Each camera of a robot's stereo head is turned by a small gear motor, shaft down, through one gear pair. Design the driving gear. Heights count upward from the shaft's lower end.

- Shaft: 4 mm, with a flat 0.5 mm deep over its lowest 12 mm.
- Driven gear: brass, 36 teeth, module 0.8, 20 degree pressure angle, teeth from 6.4 to 13.4 mm. Centre distance 21.6 mm.
- Up to 5.4 mm the shaft stands in a well 14 mm across, whose floor is 1.1 mm below the shaft's end.
- The motor's mounting plate begins at 16.4 mm.
- 150 rpm, up to 0.4 N m, frequent reversals.
- The gear must come off the shaft for a motor change.
- Light grease, indoor use; 120 a year.

The centre distance fixes the count: 2 x 21.6 / 0.8 = 54 teeth in all, so the pinion has 18. I make it in 303 stainless, which cuts cleanly and outlasts the brass it runs against. The blank is turned and reamed in one chucking, then hobbed.

At 0.4 N m the teeth push with 56 N. Over 7 mm of face that gives about 32 MPa at the root, so no hardening is needed.

The teeth are 8 mm wide, from 6 to 14 mm, and overlap the driven gear at both ends. Only 2.4 mm is left below the motor's plate, too little for a hub. So the hub goes below the teeth, down in the well: 12 mm across and 6 mm long, with 1 mm free all round. It is also smaller than the tooth roots, so the hob can run out over it.

An M3 set screw in the hub bears on the shaft's flat. The 4 mm wall gives it eight turns of thread.

The part in build123d (millimetres):

```python
"""Vergence pinion. Here z = 0 is the lower face of the teeth, 6 mm above the shaft's lower end; z points up."""

import math
from typing import NamedTuple
from build123d import *

TRIPOD = 6.35  # 1/4-20 UNC, the camera thread of ISO 1222
PITCH = {3: 0.5, 4: 0.7, 5: 0.8, 6: 1, 8: 1.25, TRIPOD: 1.27}  # ISO 261 coarse threads
TAP_DRILL = {3: 2.5, 4: 3.3, 5: 4.2, 6: 5, 8: 6.8, TRIPOD: 5.1}
SLIP = 0.02
VERGE_MODULE = 0.8
VERGE_PINION = 18
VERGE_FACE = 7
PINION_HUB = (12, 6)
VERGE_SHAFT = 4


class Holes(NamedTuple):
    """Like holes: their mouths, the way the tool goes, diameter or thread, and depth."""

    spots: list
    way: tuple
    d: float
    depth: float
    kind: str = "drill"
    blind: bool = False
    sink: float = 0
    recess: tuple = (0, 0)


DOWN = (0, 0, -1)
WEST = (-1, 0, 0)


def tapped(size, spots, way, depth, blind=False):
    return Holes(spots, way, size, depth, "tap", blind)


def reamed(d, spots, way, depth, blind=False):
    return Holes(spots, way, d, depth, "ream", blind)


PINION_BORE = reamed(VERGE_SHAFT + SLIP, [(0, 0, VERGE_FACE + 1)], DOWN, VERGE_FACE + 1 + PINION_HUB[1])
PINION_SET_THREAD = tapped(3, [(PINION_HUB[0] / 2, 0, -PINION_HUB[1] / 2)], WEST, PINION_HUB[0] / 2 - 1)
STANDING = (Align.CENTER, Align.CENTER, Align.MIN)
POINT = 0.3  # height of a 118 degree drill point, in diameters


def facing(spot, way):
    """A place whose z points the given way."""
    return Plane(spot, z_dir=way).location


def core(holes):
    """Diameter and depth of the drill that goes ahead of a tap or a reamer."""
    if holes.kind == "tap":
        return TAP_DRILL[holes.d], holes.depth + 2 * PITCH[holes.d] * holes.blind
    if holes.kind == "ream":
        return round(holes.d - 0.2, 1), holes.depth + 0.8 * holes.blind
    return holes.d, holes.depth


def turned(*outline, mode=Mode.ADD):
    """Revolves an outline of (radius, z) about the z axis."""
    with BuildSketch(Plane.XZ) as half:
        Polygon(*outline, align=None)
    revolve(half.sketch, Axis.Z, mode=mode)


def drill(*patterns):
    """Cuts hole patterns, with their countersinks, counterbores and drill points."""
    for holes in patterns:
        r, (pilot, deep), over = holes.d / 2, core(holes), 0 if holes.blind else 0.01
        mouth = [(r, 0.01)]
        if holes.sink:
            mouth = [(holes.sink / 2 + 1.2, 1.2), (r, r - holes.sink / 2)]
        elif holes.recess[1]:
            mouth = [(holes.recess[0] / 2, 0.01), (holes.recess[0] / 2, -holes.recess[1]), (r, -holes.recess[1])]
        end = [(pilot / 2, -holes.depth), (pilot / 2, -deep)] * (holes.blind and pilot < holes.d) + [(0, -deep - POINT * pilot * holes.blind - over)]
        with BuildPart() as tool:
            turned((0, mouth[0][1]), *mouth, (r, -holes.depth - over), *end)
        add([facing(p, -Vector(holes.way)) * tool.part for p in holes.spots], mode=Mode.SUBTRACT)


def disc(d, z0, z1, at=(0, 0), mode=Mode.ADD):
    with Locations((*at, min(z0, z1))):
        Cylinder(d / 2, abs(z1 - z0), align=STANDING, mode=mode)


def teeth(module, count, z0, z1):
    """Extrudes a 20 degree involute spur gear with one tooth on +x."""
    pitch, angle = module * count / 2, math.radians(20)
    base, root, tip = pitch * math.cos(angle), pitch - 1.25 * module, pitch + module
    involute = lambda r: math.tan(a := math.acos(min(base / r, 1))) - a
    half = lambda r: (math.pi * module / 2 - backlash(module)) / (2 * pitch) + involute(pitch) - involute(r)
    low = max(base, root + 0.35 * module)
    flank = [(r, half(r)) for r in (low, (low + tip) / 2, tip)]
    foot = (root, half(low) + 0.25 * module / root)
    with BuildSketch(Plane.XY.offset(z0)) as plan:
        with BuildLine():
            for k in range(count):
                at = lambda p, side, k=k: (p[0] * math.cos(a := 2 * math.pi * k / count + side * p[1]), p[0] * math.sin(a))
                for side in (-1, 1):
                    Line(at(foot, side), at(flank[0], side))
                    ThreePointArc(*(at(p, side) for p in flank))
                Line(at(flank[2], -1), at(flank[2], 1))
                Line(at(foot, 1), at(foot, -1, k + 1))
        make_face()
    extrude(plan.sketch, amount=z1 - z0)


def backlash(module):
    return round(0.06 * module, 2)


with BuildPart() as pinion:
    teeth(VERGE_MODULE, VERGE_PINION, 0, VERGE_FACE + 1)
    disc(PINION_HUB[0], -PINION_HUB[1], 0)
    drill(PINION_BORE, PINION_SET_THREAD)  # the set screw bears on the flat of the motor's shaft

result = pinion.part
```
